We need 200,000 of these a year, two for each toy robot, to carry a drive wheel and its gear inside a boot. The axle lies in a closed pocket 28.4 mm long, with 0.2 mm of play at each end. Measured from 0.2 mm inside the pocket's gear-side end, bearings of 2.15 mm bore lie at 0 to 3.7 and 26.1 to 28 mm, and a loose gear with a 2.1 mm bore spins between 3.9 and 7.4 mm. The driving gear's hub must end at 14.8 mm and the wheel must start at 15.6 mm; both have 1.94 mm bores and may neither turn nor creep. If a child stops the wheel, the gear pushes with 21 N at 9.5 mm and the wheel with 14 N at 20.6 mm.

The bores settle the diameter at 2 mm and the pocket settles the length at 28 mm. What remains is to fix gear and wheel in place.

A collar 3.2 mm across, from 14.8 to 15.6 mm, does that: each is pressed on from its own end until it meets the collar, with no gauge. The axle is knurled under both, because a smooth press fit on 2 mm could turn when the wheel is stopped. The ends have 0.3 mm chamfers to enter the bores.

With the two forces acting the same way, bending at the gear is about 138 N mm. Over a section modulus of 0.785 mm³ that is 176 MPa, which drawn low-carbon steel wire carries.

At this number I head the collar from 2 mm wire. Turning it from 3.2 mm bar would cut away about 60 % of the steel. Nickel plating keeps rust off.

The model, in CadQuery:

```python
"""Axle."""

import cadquery as cq

PIN_D = 2
AXLE_LENGTH = 28
AXLE_CHAMFER = 0.3
AXLE_COLLAR = (3.2, 14.8, 15.6)  # diameter and faces; gear and wheel are pressed up to it


def make_axle():
    """Drawn smooth. It is knurled where gear and wheel are pressed on: from z = 8 to 14.4 and from 16 to 25.4."""
    d, start, end = AXLE_COLLAR
    collar = cq.Workplane("XY", origin=(0, 0, start)).circle(d / 2).extrude(end - start)
    return (
        cq.Workplane("XY")
        .circle(PIN_D / 2)
        .extrude(AXLE_LENGTH)
        .faces("<Z or >Z")
        .edges()
        .chamfer(AXLE_CHAMFER)
        .union(collar)
    )


result = make_axle()
```
